Air for a centrifugal fan, 4,500 m³/h, has to be led from a mounting plate into the wheel's turning eye without rubbing, and a pressure tap must read the flow on the way. With the plate's inlet face as datum and z toward the wheel, the plate has a 292 mm opening and six M5 threads on a 312 mm circle, one pair level with the axis, whose screws carry 15 mm washers; the eye is 232 mm inside, begins at z = 47 mm, runs straight for 6.6 mm and may stand up to 1.5 mm off centre; the tap, an M5 nipple with a nut 8 mm across flats, sits at z = 36 mm on the same level line. Expect unfiltered room air of -20 to 60 °C and a need of 3,000 a year.

Since nothing may rub, a ring of air has to do the sealing. The throat is 224 mm inside and 227 mm outside, which leaves 2.5 mm to the eye, and it reaches 5 mm in, within the eye's straight part. The ring is 1,800 mm², 4.6% of the throat, so some air leaks back.

Air passes the throat at 1.25 / 0.0394 = 32 m/s, or 0.6 x 32² = about 600 Pa, a clear signal for the tap. Its 5.2 mm hole lies in the straight throat.

The inlet curve has a 32 mm radius and ends at 288 mm, inside the plate's opening. Holes of 8 mm round M5 screws let the nozzle move 1.5 mm each way until it is centred. The 330 mm flange still carries the whole washers at full shift.

It is spun as a pan from 1.5 mm galvanised sheet, its bottom is parted off, and the holes are drilled in a jig. At 3,000 a year a former is tool enough.

CAD program (OpenSCAD, mm):

```openscad
// Inlet nozzle. Here z = 0 is the throat's end in the eye, and z runs toward the inlet; the plate's inlet face lies at z = 52.
// NOZZLE_Z and TAP_Z count from the plate's wheel side, so they are 2 mm less than from its inlet face.

$fn = 360;

PLATE_T = 2;
NOZZLE_PCD = 312;
NOZZLE_SCREWS = 6;
NOZZLE_T = 1.5;
THROAT_R = 112;
BELL_R = 32;
NOZZLE_R = 165;
NOZZLE_Z = 50;
NOZZLE_HOLE = 8;
NOZZLE_H = NOZZLE_Z + PLATE_T + NOZZLE_T;
TAP_Z = 34;
TAP_HOLE = 5.2;

eps = 0.1;

// Quarter of the bell, from the throat (180) to the flange (90)
function bell(r, from, to) = [
    for (i = [0 : 48])
        let (a = from + (to - from) * i / 48)
        [THROAT_R + BELL_R + r * cos(a), NOZZLE_H - BELL_R + r * sin(a)]
];

// Spun sheet, whose inner face follows the throat, the bell and the flange.
module shell(thickness) {
    rotate_extrude()
        polygon(concat(
            [[THROAT_R, 0]],
            bell(BELL_R, 180, 90),
            [[NOZZLE_R, NOZZLE_H], [NOZZLE_R, NOZZLE_H - thickness]],
            bell(BELL_R - thickness, 90, 180),
            [[THROAT_R + thickness, 0]]
        ));
}

difference() {
    shell(NOZZLE_T);

    // Screw holes
    for (i = [0 : NOZZLE_SCREWS - 1])
        rotate([0, 0, i * 360 / NOZZLE_SCREWS])
            translate([NOZZLE_PCD / 2, 0, NOZZLE_H - NOZZLE_T - eps])
                cylinder(d = NOZZLE_HOLE, h = NOZZLE_T + 2 * eps);

    // Pressure tap in the throat
    translate([THROAT_R - NOZZLE_T, 0, NOZZLE_Z - TAP_Z])
        rotate([0, 90, 0])
            cylinder(d = TAP_HOLE, h = 3 * NOZZLE_T);
}
```
